This see-through cover (2,000,000 a year) closes a micro hobby servo's gears on a 12 mm wide case and mounts it by 2 mm screws 27.8 mm apart about y -5.35. From the output axis on the case top (y toward the lead, z up), its journal tapers from 4.87 mm at z 6.6 to 4.80 mm at z 10.7 and bears 38 N from teeth and 10.5 N from horns; around it, a wheel ending at z 8.6, free to sink 0.2 mm, has a 6.86 mm groove and a nib at radius 3.5 to 4.8 mm, 31° wide, 0.9 mm high, facing +y at mid travel, stopped at ±95° under 0.157 N m. A 1.16 mm gear pin at y -5.9 ends at z 10.0 and carries a 3.72 mm pinion up to z 8.6, wheels up to 9.8 mm across turn on both axes, and 1 mm screws rise 3 mm at (-4.7, -15.4) and (4.7, 4.7). For pegs, the case top has a 1.2 mm hole at (4.7, -15.4) and a 1.45 x 1.2 mm slot, 1.4 mm deep and pointing at the gear pin, at (-4.65, 4.59); at y 0 a window 4.2 mm wide and 1.05 mm deep in each long side is to be closed.

The tooth force acts at the height of the wheel, so a bearing in the roof alone would sit above it. I let a collar reach down into the wheel's groove to z 6.7, which makes the bearing 4 mm long with 0.04 mm of play.

Two ribs, each 14° wide, meet the nib at ±95°. Their contact is 1.3 x 0.8 mm, so 0.157 N m gives 36 MPa, or 48 with the wheel sunk; ABS bears 39, so they may dent. A blind 1.18 mm seat steadies the gear pin and centres the cover.

The cover is injection moulded in transparent ABS. Walls are generally 1.05 mm, thinning to about 0.9 beside the wheels, where the outside width leaves no more. The case screws form their threads in 0.8 mm pilots over three diameters. The tabs are 2.4 mm thick and cored 1.2 mm deep from below, which avoids thick sections, and their keyholes are 2.2 mm wide for the mounting screws.

The model, in FreeCAD:

```python
"""Top cover. The origin is on the output axis, 16 below the case top, so z 16 here is z 0 in the text."""

import math
import FreeCAD as App
import Part
from FreeCAD import Vector

DRAFT = 0.5
SLOPE = math.tan(math.radians(DRAFT))
WALL = 1.05
WIDTH, LENGTH = 12, 22.7
CORNER_R, EDGE_R = 0.5, 0.3
MID_Y = (WIDTH - LENGTH) / 2
DECK_Z = 16
TOP_Z = 22.6
TURRET_Z = 26.7
TURRET_R, LOBE_BLEND = 5.9, 0.5
LOBE_R = 2.95  # leaves a wall of 0.9 round the pinion
TAB_SPAN, TAB_T = 32.2, 2.4
MOUNT_PITCH, MOUNT_D, MOUNT_SLOT = 27.8, 2.2, 1.1  # standard 9 g servo mounting, for 2 mm screws
TAB_RIM, TAB_POCKET_DEPTH, EJECTOR_D, EJECTOR_H = 1.1, 1.2, 2, 0.15
PANEL_W, PANEL_L, PANEL_Y, PANEL_DEPTH, PANEL_R = 9, 6, -12.5, 0.1, 0.6
MARK_D, MARK_BORE = 2.5, 1.2
LEAD_IN, EDGE_BREAK, END_PLAY, SEAT_PLAY, STACK_PLAY = 0.3, 0.15, 0.1, 0.1, 0.15
RUNNING_PLAY = 0.04
PILOT_PLAY = 0.02
CORNER_INSET = 1.3
CORNER_HOLE_D = 1.2
CORNER_X, CORNER_Y = WIDTH / 2 - CORNER_INSET, LENGTH / 2 - CORNER_INSET
SCREW_AT = [(side * CORNER_X, MID_Y + side * CORNER_Y) for side in (-1, 1)]
PEG_AT = [(-x, y) for x, y in SCREW_AT]
PEG_D, PEG_H = CORNER_HOLE_D - RUNNING_PLAY, 1.2
PILOT_D, PILOT_DEPTH, SCREW_BOSS_R, PEG_BOSS_R = 0.8, 4.8, 1.2, 0.7
STAGES = [(0.2, 9, 48), (0.25, 9, 39), (0.3, 9, 31), (0.4, 7, 23)]
PIN_TO_OUTPUT = 5.9
PIN_Y = -PIN_TO_OUTPUT
WHEEL_T, WHEEL_GAP, DECK_GAP = [0.7, 1.4, 1.9, 3.6], 0.2, 0.4
WHEEL_Z = [DECK_Z + DECK_GAP + k * WHEEL_GAP + sum(WHEEL_T[:k]) for k in range(4)]
GEAR_TOP_Z = [WHEEL_Z[2] - END_PLAY, WHEEL_Z[3] - END_PLAY, WHEEL_Z[3] + WHEEL_T[3]]
THRUST_Z = GEAR_TOP_Z[2] + END_PLAY
PIN_BORE = 1.2
PIN_D = PIN_BORE - RUNNING_PLAY
PIN_L = 12.2
PIN_Z = 13.8
PIN_BOSS_D = 3
OUTPUT_ROOM_R, PIN_ROOM_R, PINION_ROOM_R = 5.05, 5.1, 2.05
PEG_SLOT_L = 1.45
GUIDE_PEG_D = 0.95
PEG_SLOT_WAY = (Vector(0, PIN_Y, 0) - Vector(*PEG_AT[1], 0)).normalize()
CLOCKING_PEG = Vector(*PEG_AT[1], 0) + PEG_SLOT_WAY * ((PEG_SLOT_L - CORNER_HOLE_D) / 2)
CLOCKING_PEG_AT = (CLOCKING_PEG.x, CLOCKING_PEG.y)
COVER_PEG_AT = [PEG_AT[0], CLOCKING_PEG_AT]
SPLINE_D = 4.8
TRAVEL, OVERTRAVEL = 90, 5
COLLAR_R = 3.35
COLLAR_Z = 22.7
JOURNAL_R = SPLINE_D / 2 + (TURRET_Z - COLLAR_Z) * SLOPE  # at the collar's tip; journal and bore have the same draft
OUTPUT_PITCH = 360 / STAGES[3][2]
NIB_ANGLE = 2 * OUTPUT_PITCH
STOP_RIB_ANGLE = 14
WINDOW_W = 4.2
LABEL_BED_DEPTH = 0.08
UP, DOWN = Vector(0, 0, 1), Vector(0, 0, -1)


def arc(centre, r, start, end):
    """An arc round centre, from one angle to another."""
    angles = [math.radians(a) for a in (start, (start + end) / 2, end)]
    return Part.Arc(*[centre + Vector(r * math.cos(a), r * math.sin(a), 0) for a in angles]).toShape()


def rounded_rectangle(width, length, r, centre):
    x, y = width / 2 - r, length / 2 - r
    right, top = Vector(width / 2, 0, 0), Vector(0, length / 2, 0)
    dx, dy = Vector(x, 0, 0), Vector(0, y, 0)
    return Part.Wire([
        arc(centre + dx + dy, r, 0, 90),
        Part.makeLine(centre + top + dx, centre + top - dx),
        arc(centre - dx + dy, r, 90, 180),
        Part.makeLine(centre - right + dy, centre - right - dy),
        arc(centre - dx - dy, r, 180, 270),
        Part.makeLine(centre - top - dx, centre - top + dx),
        arc(centre + dx - dy, r, 270, 360),
        Part.makeLine(centre + right - dy, centre + right + dy),
    ])


def drafted_plan(height, inset=0.0, length=LENGTH):
    """A block on the case's outline, or on that of a room inset from it, that narrows upward from the deck."""
    outlines = []
    for z, draft in ((DECK_Z, 0), (DECK_Z + height, height * SLOPE)):
        shrink = 2 * (inset + draft)
        outlines.append(rounded_rectangle(WIDTH - shrink, length - shrink, CORNER_R - draft, Vector(0, MID_Y, z)))
    return Part.makeLoft(outlines, True, True)


def round_top(solid):
    top_z = solid.BoundBox.ZMax
    return solid.makeFillet(EDGE_R, [e for e in solid.Edges if e.CenterOfMass.z > top_z - 0.01])


def sector(r_in, r_out, middle, angle, z):
    """Part of a ring, centred on the direction middle."""
    centre = Vector(0, 0, z)
    start, end = middle - angle / 2, middle + angle / 2
    outer, inner = arc(centre, r_out, start, end), arc(centre, r_in, end, start)
    return Part.Face(Part.Wire([
        outer,
        Part.makeLine(outer.Vertexes[-1].Point, inner.Vertexes[0].Point),
        inner,
        Part.makeLine(inner.Vertexes[-1].Point, outer.Vertexes[0].Point),
    ]))


def peg(at, d):
    part = Part.makeCylinder(d / 2, PEG_H, at, DOWN)
    tip = min(part.Edges, key=lambda e: e.CenterOfMass.z)
    return part.makeChamfer(LEAD_IN, [tip])


def drafted_round(r, height, at, way=UP):
    """A round boss, column or bore that narrows from radius r along its way."""
    return Part.makeCone(r, r - height * SLOPE, height, at, way)


def mouth(d, at, size=EDGE_BREAK):
    """Lead-in of a hole of diameter d that opens downward."""
    return Part.makeCone(d / 2 + size, d / 2 - size, 2 * size, at)


def turret_outline(z, draft):
    """Turret and lobe, blended by two small hollow arcs"""
    reach, lobe_reach = TURRET_R + LOBE_BLEND, LOBE_R + LOBE_BLEND
    blend_y = (reach ** 2 - lobe_reach ** 2 + PIN_Y ** 2) / (2 * PIN_Y)
    blend_x = math.sqrt(reach ** 2 - blend_y ** 2)
    on_turret = math.degrees(math.atan2(blend_y, blend_x))
    on_lobe = math.degrees(math.atan2(blend_y - PIN_Y, blend_x))
    return Part.Wire([
        arc(Vector(0, 0, z), TURRET_R - draft, on_turret, 180 - on_turret),
        arc(Vector(-blend_x, blend_y, z), LOBE_BLEND + draft, -on_turret, -on_lobe),
        arc(Vector(0, PIN_Y, z), LOBE_R - draft, 180 - on_lobe, 360 + on_lobe),
        arc(Vector(blend_x, blend_y, z), LOBE_BLEND + draft, 180 + on_lobe, 180 + on_turret),
    ])


def top_cover_skin():
    """The outside of the top cover: box, tabs, turret and pin lobe."""
    box = round_top(drafted_plan(TOP_Z - DECK_Z))
    tabs = drafted_plan(TAB_T, length=TAB_SPAN)
    skin = box.fuse(tabs).removeSplitter()
    turret_h = TURRET_Z - TOP_Z + WALL
    turret = Part.makeLoft(
        [turret_outline(TOP_Z - WALL, 0), turret_outline(TURRET_Z, turret_h * SLOPE)], True, True)
    skin = skin.fuse(round_top(turret)).removeSplitter()
    # Keyhole for a mounting screw in each tab
    slot_l = TAB_SPAN - MOUNT_PITCH
    for side in (-1, 1):
        y = MID_Y + side * MOUNT_PITCH / 2
        hole = Part.makeCylinder(MOUNT_D / 2, TAB_T, Vector(0, y, DECK_Z))
        slot = Part.makeBox(MOUNT_SLOT, slot_l, TAB_T,
                            Vector(-MOUNT_SLOT / 2, y + (side - 1) * slot_l / 2, DECK_Z))
        skin = skin.cut(hole.fuse(slot).removeSplitter())
    # Sunk panel over the motor, with its ring
    panel_at = Vector(0, PANEL_Y, TOP_Z - PANEL_DEPTH)
    panel = Part.Face(rounded_rectangle(PANEL_W, PANEL_L, PANEL_R, panel_at)).extrude(UP * PANEL_DEPTH)
    panel = panel.cut(Part.makeCylinder(MARK_D / 2, PANEL_DEPTH, panel_at))
    skin = skin.cut(panel)
    skin = skin.cut(Part.makeCylinder(MARK_BORE / 2, PANEL_DEPTH, panel_at))
    # Dimple in the middle of the lobe
    skin = skin.cut(Part.makeCylinder(MARK_BORE / 2, PANEL_DEPTH, Vector(0, PIN_Y, TURRET_Z - PANEL_DEPTH)))
    return skin.removeSplitter()


def top_cover_room():
    """The room for the gears, with the screw columns, bearing collar, stops and pin boss left standing."""
    ceiling_z, roof_z = TOP_Z - WALL - PANEL_DEPTH, TURRET_Z - WALL
    room = round_top(drafted_plan(ceiling_z - DECK_Z, WALL))
    for corners, r in ((SCREW_AT, SCREW_BOSS_R), (COVER_PEG_AT, PEG_BOSS_R)):
        for x, y in corners:
            room = room.cut(drafted_round(r, ceiling_z - DECK_Z, Vector(x, y, ceiling_z), DOWN))
    for r, height, at in (
        (OUTPUT_ROOM_R, roof_z - DECK_Z, Vector(0, 0, DECK_Z)),
        (PIN_ROOM_R, ceiling_z - DECK_Z, Vector(0, PIN_Y, DECK_Z)),
        (PINION_ROOM_R, THRUST_Z - ceiling_z, Vector(0, PIN_Y, ceiling_z)),
    ):
        room = room.fuse(drafted_round(r, height, at)).removeSplitter()
    # The collar is the output's main bearing and takes its end thrust. Two ribs beside it stop the nib
    stop_angle = TRAVEL + OVERTRAVEL + (NIB_ANGLE + STOP_RIB_ANGLE) / 2
    for side in (-1, 1):
        rib = sector(SPLINE_D / 2, TURRET_R, 90 + side * stop_angle, STOP_RIB_ANGLE, THRUST_Z)
        room = room.cut(rib.extrude(UP * (roof_z - THRUST_Z)))
    pin_top = Vector(0, PIN_Y, THRUST_Z)
    room = room.cut(Part.makeCylinder(PIN_BOSS_D / 2, roof_z - THRUST_Z, pin_top))
    room = room.cut(drafted_round(COLLAR_R, roof_z - COLLAR_Z, Vector(0, 0, roof_z), DOWN)).removeSplitter()
    collar_tip = Vector(0, 0, COLLAR_Z)
    room = room.fuse(drafted_round(JOURNAL_R + RUNNING_PLAY / 2, TURRET_Z - COLLAR_Z, collar_tip)).removeSplitter()
    room = room.fuse(mouth(2 * JOURNAL_R + RUNNING_PLAY, collar_tip)).removeSplitter()
    # Blind seat for the top of the gear pin
    seat = Part.makeCylinder((PIN_D + PILOT_PLAY) / 2, PIN_Z + PIN_L + END_PLAY - THRUST_Z, pin_top)
    room = room.fuse(seat).removeSplitter()
    return room.fuse(mouth(PIN_D + PILOT_PLAY, pin_top)).removeSplitter()


cover = top_cover_skin().cut(top_cover_room()).removeSplitter()
# The tabs are cored from below, on both sides of the keyhole
pocket_w, pocket_l = (WIDTH - MOUNT_D) / 2 - 2 * TAB_RIM, (TAB_SPAN - LENGTH) / 2 - TAB_RIM
pockets = [(x * (MOUNT_D / 2 + TAB_RIM + pocket_w / 2), MID_Y + y * (LENGTH + pocket_l) / 2) for x in (-1, 1) for y in (-1, 1)]
for x, y in pockets:
    pocket = Part.Face(rounded_rectangle(pocket_w, pocket_l, EDGE_R, Vector(x, y, DECK_Z)))
    cover = cover.cut(pocket.extrude(UP * TAB_POCKET_DEPTH))
    ejector_at = Vector(x, y, DECK_Z + TAB_POCKET_DEPTH - EJECTOR_H)
    cover = cover.fuse(Part.makeCylinder(EJECTOR_D / 2, EJECTOR_H, ejector_at))
for x, y in SCREW_AT:
    cover = cover.cut(Part.makeCylinder(PILOT_D / 2, PILOT_DEPTH, Vector(x, y, DECK_Z)))
    cover = cover.cut(mouth(PILOT_D, Vector(x, y, DECK_Z)))
for (x, y), d in zip(COVER_PEG_AT, (GUIDE_PEG_D, PEG_D)):
    cover = cover.fuse(peg(Vector(x, y, DECK_Z), d))
cover = cover.removeSplitter()
# Tongues close the deck's side windows
tongue_t = WIDTH / 2 - LABEL_BED_DEPTH - OUTPUT_ROOM_R
tongue_w, tongue_h = WINDOW_W - 2 * SEAT_PLAY, WALL - STACK_PLAY
tongues = [
    Part.makeBox(tongue_t, tongue_w, tongue_h, Vector(x, -tongue_w / 2, DECK_Z - tongue_h))
    for x in (-OUTPUT_ROOM_R - tongue_t, OUTPUT_ROOM_R)
]
cover = cover.fuse(tongues).removeSplitter()

result = cover
Part.show(result)
```
